At the rear of a stair-climbing track, a short raised tail meets the first step. This beam backs the belt there. The datum is the knee idler's axis, with distances back along the tail and heights square to it.

- Side plates: welded aluminium, inner faces 50 mm apart.
- Wear strip: lies on the beam's underside, at 25 mm below the datum, with M4 screws at 55 and 150 mm.
- Returning belt: its teeth pass 48 mm above the datum at 34 mm back, falling to 18 mm at 197.
- Idlers: the knee's flange reaches 32 mm back. The tail's, when slackened, comes in to 199 mm.
- Tips of M6 screws may come through the plates at 170 mm back, 9 mm below the datum.
- Load: 1,040 N from a stair edge, anywhere along it.
- 1,000 a year, outdoors.

The beam should back the strip over as much of the tail as the idlers leave free, so it runs from 34 to 197 mm, just under 2 mm clear of the flanges.

A section 50 mm high would meet the returning belt at the tail's end. I use 6061-T6 box section 25 high and 50 wide with a 2 mm wall, which leaves about 18 mm under the teeth and fills the gap between the plates for welding. Even without help from the plates, 1,040 N at the middle gives 42 N m over 2.3 cm³, or 18 MPa.

It is sawn square and drilled. Two 6 mm holes in the underside take flush rivet nuts for the strip, since a 2 mm wall is thin for an M4 thread. A 6.6 mm hole through both sides clears the screw tips.

The part in CadQuery (millimetres):

```python
"""Tail beam. x runs along the tail from the knee idler's axis, negative toward the back; y = 0 is the beam's mid-height, 12.5 mm below that axis."""

import math
import cadquery as cq

RAIL_R = 2.5
CLEAR = {3: 3.4, 4: 4.5, 5: 5.5, 6: 6.6, 8: 8.4}  # clearance holes
FLUSH_D = 6
BEAM = 50
BEAM_WALL = 2
BELT_PITCH = 12.7
PULLEY_TEETH = 16
PITCH_R, TAIL_PITCH_R = PULLEY_TEETH * BELT_PITCH / (2 * math.pi), 23.3
TAIL_V = TAIL_PITCH_R - PITCH_R
TAIL_BEAM_U = (-197, -34)
TAIL_BEAM_H = 25
TAIL_STRIP_SCREWS = (-150, -55)
TENSION_SCREW_U = -170


def bar(width, height, radius):
    return (
        cq.Workplane("YZ", origin=(TAIL_BEAM_U[0], 0, 0))
        .rect(width, height)
        .extrude(TAIL_BEAM_U[1] - TAIL_BEAM_U[0])
        .edges("|X")
        .fillet(radius)
    )


def box_section(width, height, wall, radius):
    return bar(width, height, radius).cut(
        bar(width - 2 * wall, height - 2 * wall, max(radius - wall, 0.5))
    )


beam = box_section(TAIL_BEAM_H, BEAM, BEAM_WALL, RAIL_R)
beam = (
    beam.copyWorkplane(cq.Workplane("XZ", origin=(0, -TAIL_BEAM_H / 2, 0)))
    .pushPoints([(u, 0) for u in TAIL_STRIP_SCREWS])
    .hole(FLUSH_D, 4)
)
beam = (
    beam.copyWorkplane(cq.Workplane("XY", origin=(0, 0, BEAM / 2)))
    .pushPoints([(TENSION_SCREW_U, TAIL_V + (BEAM - TAIL_BEAM_H) / 2)])
    .hole(CLEAR[6])  # clears the tips of the M6 screws in the side plates
)

result = beam
```
